- Job: reach from a small slide on a load port's lift, through the port's wall, and carry the door. 200 a year.
- Datum: middle of the slide's top face; y towards the tool, z up.
- Slide, 102 wide and 97 long: 5.5 mm holes at x ±10, y -22 and 36; 4 mm dowels at x 0, y -14 and 28.
- Door arm: face at y 200.5, axis at z 30. 6.6 mm holes at x ±10 and dowels at x 0, all 21 above and below the axis; a 20 mm cable hole on it. Arm and slide slip off their dowels.
- A 12 mm bundle comes from above, tied to a post at y -32, and leaves through the arm. The post has 3.4 mm holes at x 0, z 5 and 13.
- Two 3 mm sensor pins stand at x 0, y 55.5 and 123.5, tips at z 75.
- Room: an opening 42 wide and 70 high, centred on the axis, from y 108.5 to 120.5 with the door shut; slide and link run 50 towards the tool from there. Over the slide, a block at x -19.
- Load: 60 N towards the tool, 403.5 above the axis; door, arm and lid, about 11.5 kg.

The door's push acts 403.5 mm above this beam, so any bending of the beam tilts the door. I fill the opening as far as running clearance allows: 36 x 60 mm leaves 3 mm at each side and 5 mm above and below.

It is milled from 6061 in one piece, 232.5 mm long. The 20 mm cable bore runs along the middle, where it costs little: 36·60³/12 - π·20⁴/64 = 640,000 mm⁴, about 1% less than solid. Over the 152 mm beyond the slide, 60 N · 403.5 mm = 24.2 N m moves the door's centre by 24,200 · 152 / (70,000 · 640,000) · 403.5 = 0.03 mm.

The bundle has to get into that bore from above. A trough 24 mm wide, open at the top and the front end, leads it in. It ends at y 46, so the weakened section lies wholly on the slide, which backs it.

The dowel holes are reamed tight here, so the pins stay in the link when arm or slide comes off. The sensor pins are pressed 9 mm into the top, clear of the bore. They go in once the link is through the opening: their tips stand 10 mm above its top edge, and they stay on either side of it over the whole stroke.

CAD program (CadQuery, mm):

```python
"""Door link. Reaches through the slot in the port plate. The door's cables and hoses come in by its trough and run in its bore.
The origin lies on the link's axis, 30 above the middle of the slide's top face."""

import cadquery as cq

TIGHT = 0.02
PITCH = {2.5: 0.45, 3: 0.5, 4: 0.7, 5: 0.8, 6: 1, 8: 1.25, 10: 1.5}
DOWEL_D = 4
DOWEL_HOLE = 12
SMALL_PIN_D = 3


def both(v, about=0):
    return about - v, about + v


def grid(us, vs):
    return [(u, v) for u in us for v in vs]


GUIDE_HEIGHT = 28
LIFT_Y = -38
CARRIAGE_T = 12
CARRIAGE_Y = LIFT_Y - GUIDE_HEIGHT - CARRIAGE_T
DOOR_STROKE = 50
SLIDE_Y = -186.5
LINK_W, LINK_H, LINK_BORE = 36, 60, 20
LINK_FOOT_SCREWS, LINK_FOOT_DOWELS = grid(both(10), (-22, 36)), grid([0], (-14, 28))
LINK_END_SCREWS, LINK_END_DOWELS = [grid(xs, both(21)) for xs in (both(10), [0])]
DOOR_FLAG_SEAT = 9
DOOR_FLAGS_Y = (CARRIAGE_Y - 3 - DOOR_STROKE, CARRIAGE_Y + CARRIAGE_T + 3)
LINK_FRONT_Y = -32
LINK_POST_Z = -21
TIE_POST_SCREWS = grid([0], both(4))
DOOR_T = 14


def drill(d, plane, points, depth):
    return plane.pushPoints(points).circle(d / 2).extrude(depth)


def tap(m, plane, points, depth):
    """Blind M threads; the core hole goes two pitches deeper."""
    core = drill(m - PITCH[m], plane, points, depth + 2 * PITCH[m])
    return core.union(drill(m, plane, points, depth))


def dowel_holes(plane, points, depth=DOWEL_HOLE):
    return drill(DOWEL_D - TIGHT, plane, points, depth)


end = DOOR_T - SLIDE_Y
trough_w, trough_y, trough_r, bore_y = 24, 46, 8.5, 40

front_face = cq.Workplane("ZX", origin=(0, LINK_FRONT_Y, 0))
end_face = cq.Workplane("XZ", origin=(0, end, 0))
foot_face = cq.Workplane("XY", origin=(0, 0, -LINK_H / 2))
top_face = cq.Workplane("XY", origin=(0, 0, LINK_H / 2))

trough_start = LINK_FRONT_Y - 2 * trough_r
trough = (
    cq.Workplane("XY", origin=(0, trough_start, -trough_w / 2))
    .box(trough_w, trough_y - trough_start, LINK_H / 2 + trough_w / 2, centered=(True, False, False))
    .edges("|Z")
    .fillet(trough_r)
)

link = (
    cq.Workplane("XY", origin=(0, LINK_FRONT_Y, 0))
    .box(LINK_W, end - LINK_FRONT_Y, LINK_H, centered=(True, False, True))
    .cut(drill(LINK_BORE, end_face, [(0, 0)], end - bore_y))
    .cut(trough)
    .cut(tap(3, front_face, [(LINK_POST_Z + v, u) for u, v in TIE_POST_SCREWS], depth=7))
)

# Slide, arm and the two flags
link = (
    link.cut(tap(5, foot_face, LINK_FOOT_SCREWS, depth=12))
    .cut(dowel_holes(foot_face, LINK_FOOT_DOWELS))
    .cut(tap(6, end_face, LINK_END_SCREWS, depth=13))
    .cut(dowel_holes(end_face, LINK_END_DOWELS))
    .cut(drill(SMALL_PIN_D - TIGHT, top_face, [(0, y - SLIDE_Y) for y in DOOR_FLAGS_Y], -DOOR_FLAG_SEAT))
)

result = link
```
